On a mower, a knob on top of a sealed housing turns a cam below it to set the cutting height. This part joins the two through the housing.

Heights are from the floor of the cam's socket, upwards:

- Cam socket: 0 to 13 mm, round 8 mm with one flat 3 mm from the axis. An M3 screw enters from below.
- Lower housing bore: 73 to 93 mm, 8.15 mm wide, straight from 86.6 mm up.
- Upper housing bore: 125 to 139.6 mm, 8.15 mm wide, straight from 133.2 mm up.
- Knob socket: like the cam's, from 142.3 mm to its seat at 155 mm, with an M3 screw from above.
- A spring with a 9.2 mm bore pushes down from the lower bore's face with 16 N, at a length of 10.3 mm. This part must take that push.
- The cam carries 11 N, 20 mm off the axis, and ten times that in a drop.
- Both bores must keep out hose water.
- 30,000 a year.

Wet below and sealed above, the shaft needs a smooth surface that stays free of rust. I turn it from bright 8 mm bar in stainless 303, which cuts easily, and mill both flats in one set-up so that knob and cam agree.

It is 155 mm long. Flats 3 mm from the axis, 14 mm long below and 13 mm above, carry the torque. M3 threads in both ends hold cam and knob.

Two grooves, 2 mm wide and 5.7 mm in diameter, sit at 89.5 and 136 mm, inside the straight parts of the bores. A 1.5 mm O-ring is squeezed there to (8.15 − 5.7)/2 = 1.23 mm, or 18%.

A 6 mm groove at 62 mm takes a 0.7 mm clip for the spring to push on. The weakest place under the cam's offset load is the lower O-ring groove: 110 N × 20 mm over 18 mm³ is about 121 MPa in a drop, still under yield.

The part in CadQuery (millimetres):

```python
"""Height shaft, upright as in the mower; the floor of the cam's socket, the brief's zero, lies at z = 113."""

import cadquery as cq

CAM_SHAFT_Z = (113, 268)
CAM_CLIP_Z = 175
CAM_RINGS_Z = (202.5, 249)

CAM_FLATS = (14, 13)  # lengths of the flats under cam and knob

low, high = CAM_SHAFT_Z


def groove(radius, z0, z1):
    return cq.Workplane("XY", origin=(0, 0, z0)).circle(5).circle(radius).extrude(z1 - z0)


def flat(z0, z1):
    return cq.Workplane("XY", origin=(3, 0, z0)).box(2, 10, z1 - z0, centered=(False, True, False))


shaft = (
    cq.Workplane("XZ")
    .polyline([(0, low), (3.6, low), (4, low + 0.4), (4, high - 0.4), (3.6, high), (0, high)])
    .close()
    .revolve(360, (0, 0, 0), (0, 1, 0))
)
for z in CAM_RINGS_Z:
    shaft = shaft.cut(groove(2.85, z - 1, z + 1))
shaft = shaft.cut(groove(3, CAM_CLIP_Z - 0.05, CAM_CLIP_Z + 0.75))

shaft = shaft.cut(flat(low, low + CAM_FLATS[0])).cut(flat(high - CAM_FLATS[1], high))

# M3
thread = (
    cq.Workplane("XZ")
    .polyline([(0, low), (1.5, low), (1.5, low + 9), (1.25, low + 9), (1.25, low + 11), (0, low + 11.7)])
    .close()
    .revolve(360, (0, 0, 0), (0, 1, 0))
)
shaft = shaft.cut(thread).cut(thread.mirror("XY", (0, 0, (low + high) / 2)))

result = shaft
```
